A pair of identical levers on one shaft passes the closing movement of a pole-mounted circuit breaker from its cam linkage to its contacts.

- Shaft: 24.9 mm, of weldable steel, with a shoulder 5.5 mm from the middle plane for each lever. It turns 56°.
- Incoming link: runs between the levers; its 9.94 mm pin lies 36 mm from the shaft's axis, at 118° (anticlockwise from the right, seen from the front). It brings 1.8 kN to the pair.
- Outgoing links: run outside the levers, from 11 mm off the middle plane; their 9.94 mm pin lies 31 mm from the axis, at 256°. They push back with 3.2 kN on the pair.
- An opening spring elsewhere on the shaft adds 19 N m.
- The pins turn in their eyes, greased, for 10,000 operations at −40 to 40 °C.
- Volume: 2,400 levers a year.

I put both arms into one flat plate. The drive's torque then goes from eye to eye within the lever. The joint to the shaft takes the links' side force, but no torque except the opening spring's 19 N m. With separate arms, the shaft and its welds would carry all the torque.

There are 5.5 mm between the shaft's shoulder and the outer links. A 5 mm plate uses this and leaves 0.5 mm of play. The harder-loaded eye sees 1.6 kN / (10 × 5 mm) = 32 N/mm², which is little for a greased pin.

The outline is a band round three circles: 21 mm radius at the hub and 11 mm at each eye. It leaves 8.5 mm of steel round the 25 mm bore and 6 mm round the eyes, and has no inner corner where a crack could start.

S355 welds well to the shaft. At 2,400 a year a press tool would not pay, so the plate is laser-cut, and the eyes are reamed to 10 mm because the pins turn in them.

The model, in FreeCAD:

```python
"""Main lever."""

import math
import FreeCAD as App
import Part
from FreeCAD import Vector


def polar(radius, angle, about=Vector(0, 0, 0)):
    return about + Vector(radius * math.cos(math.radians(angle)), radius * math.sin(math.radians(angle)), 0)


def heading(a, b):
    return math.degrees(math.atan2(b.y - a.y, b.x - a.x))


PIN_D = 10
EYE_R = 11
CHEEK_T = 5
MAIN_SHAFT_D, MAIN_IN_ARM, MAIN_OUT_ARM, MAIN_IN_ANGLE, MAIN_OUT_ANGLE = 25, 36, 31, 118, 256


def hull(*discs):
    """The outline that a band takes round discs (centre, radius), listed anticlockwise."""
    touches = []
    for (a, ra), (b, rb) in zip(discs, [*discs[1:], discs[0]]):
        out = heading(a, b) - math.degrees(math.acos((ra - rb) / a.distanceToPoint(b)))
        touches.append((polar(ra, out, a), polar(rb, out, b), out))
    edges = []
    for i, (start, end, out) in enumerate(touches):
        following = (i + 1) % len(discs)
        centre, radius = discs[following]
        next_start, _, next_out = touches[following]
        middle = polar(radius, out + (next_out - out) % 360 / 2, centre)
        edges.append(Part.LineSegment(start, end).toShape())
        edges.append(Part.Arc(end, middle, next_start).toShape())
    return Part.Face(Part.Wire(edges))


eyes = polar(MAIN_IN_ARM, MAIN_IN_ANGLE), polar(MAIN_OUT_ARM, MAIN_OUT_ANGLE)
lever = hull((Vector(0, 0, 0), 21), *[(eye, EYE_R) for eye in eyes]).extrude(Vector(0, 0, CHEEK_T))
lever = lever.cut(Part.makeCylinder(MAIN_SHAFT_D / 2, CHEEK_T))
for eye in eyes:
    lever = lever.cut(Part.makeCylinder(PIN_D / 2, CHEEK_T, eye))

result = lever
Part.show(result)
```
